Six of these levers side by side carry the 2000 A of one breaker pole, 333 A each, and up to 29 kA each at the peak of a fault. Each rocks up to 8.6° on a 12 mm shaft, the datum; the pitch along it is 8.7 mm. A contact tip, 7.5 × 10 × 3 mm, is brazed on 20 mm above the shaft and meets a fixed face 12 mm behind it. Two springs of 67 N push rearward, 8 and 18 mm above the shaft, on a plane 9.5 mm in front of it, through a 0.5 mm insulating sheet. A flexible braid with a flat end, lapping 14 mm, joins below the shaft. The fault current tries to blow the tip open with about 275 N. 54,000 a year.

With springs alone the tip is pressed by 67 × (8 + 18) / 20 = 87 N, far below 275 N. The shape has to make the fault current help.

- The tail reaches 32 mm below the shaft, against 20 mm up to the tip. The fault's force on tail and braid therefore presses the contact shut, by an estimated 210 N. The sum, 297 N, is only just enough and must be tested.
- Copper plate of 7.94 mm leaves 0.76 mm between neighbours. The hole is 12.3 mm, so each finger rocks freely.
- The body bulges 15 mm rearward round the hole. About 11 mm of copper remains there in all, 87 mm², which carries 3.8 A/mm².
- The front face is flat, 9 mm from the shaft, for the sheet and springs. The tail has a flat seat for the braid.

At 54,000 a year the finger is blanked, then its hole is drilled. Silver follows once the tip is brazed on.

The model, in build123d:

```python
"""Contact finger."""

import math
from functools import partial
from build123d import *

PLATE8 = 7.94
FINGER_SHAFT_D = 12
PALM_LAP = 14
PALM_SEAT = 3
FINGER_TAIL = 32
FINGER_HOLE = FINGER_SHAFT_D + 0.3
O = (0, 0)


def outline(*corners):
    """A polygon; a third number rounds that corner."""
    points = [c[:2] for c in corners]
    if sum(a[0] * b[1] - b[0] * a[1] for a, b in zip(points, points[1:] + points[:1])) < 0:
        points.reverse()
    with BuildSketch() as s:
        Polygon(*points, align=None)
        for radius in sorted({c[2] for c in corners if len(c) > 2 and c[2]}):
            wanted = [c[:2] for c in corners if c[2:] == (radius,)]
            fillet([v for v in s.vertices() if any(math.dist((v.X, v.Y), p) < 1e-5 for p in wanted)], radius)
    return s.sketch


def disc(centre, d):
    with BuildSketch() as s:
        with Locations(centre):
            Circle(d / 2)
    return s.sketch


PLANES = {"x": (Plane.YZ, 1), "y": (Plane.XZ, -1), "z": (Plane.XY, 1)}


def pad(axis, start, end, *sketches, taper=0, mode=Mode.ADD):
    """Extrudes sketches along an axis from start to end; with taper they narrow on the way."""
    plane, sign = PLANES[axis]
    base, length = plane.offset(sign * start), sign * (end - start)
    solids = []
    for face in (f for s in sketches for f in s.faces()):
        solid = Solid.extrude(base * face, base.z_dir * length)
        if taper:
            walls = [f for f in solid.faces() if abs(f.normal_at().dot(base.z_dir)) < 0.5]
            solid = solid.draft(walls, base, math.copysign(1, length) * taper)
        solids.append(solid)
    add(solids, mode=mode)


cut = partial(pad, mode=Mode.SUBTRACT)


def holes(axis, start, end, d, centres, taper=0):
    cut(axis, start, end, *[disc(c, d) for c in centres], taper=taper)


def finger(*head):
    """The tail is longer than the arm of the main tip, so that a fault current's force on finger and braid presses the contact shut."""
    with BuildPart() as p:
        pad("x", -PLATE8 / 2, PLATE8 / 2, outline(
            (-9, -FINGER_TAIL), (PALM_SEAT, -FINGER_TAIL), (PALM_SEAT, PALM_LAP + 2 - FINGER_TAIL, 3), (15, -7, 8), (15, 5, 8), (9, 11, 6), *head))
        holes("x", -PLATE8, PLATE8, FINGER_HOLE, [O])
    return p.part


result = finger((9, 28, 2), (-9, 28, 4))
```
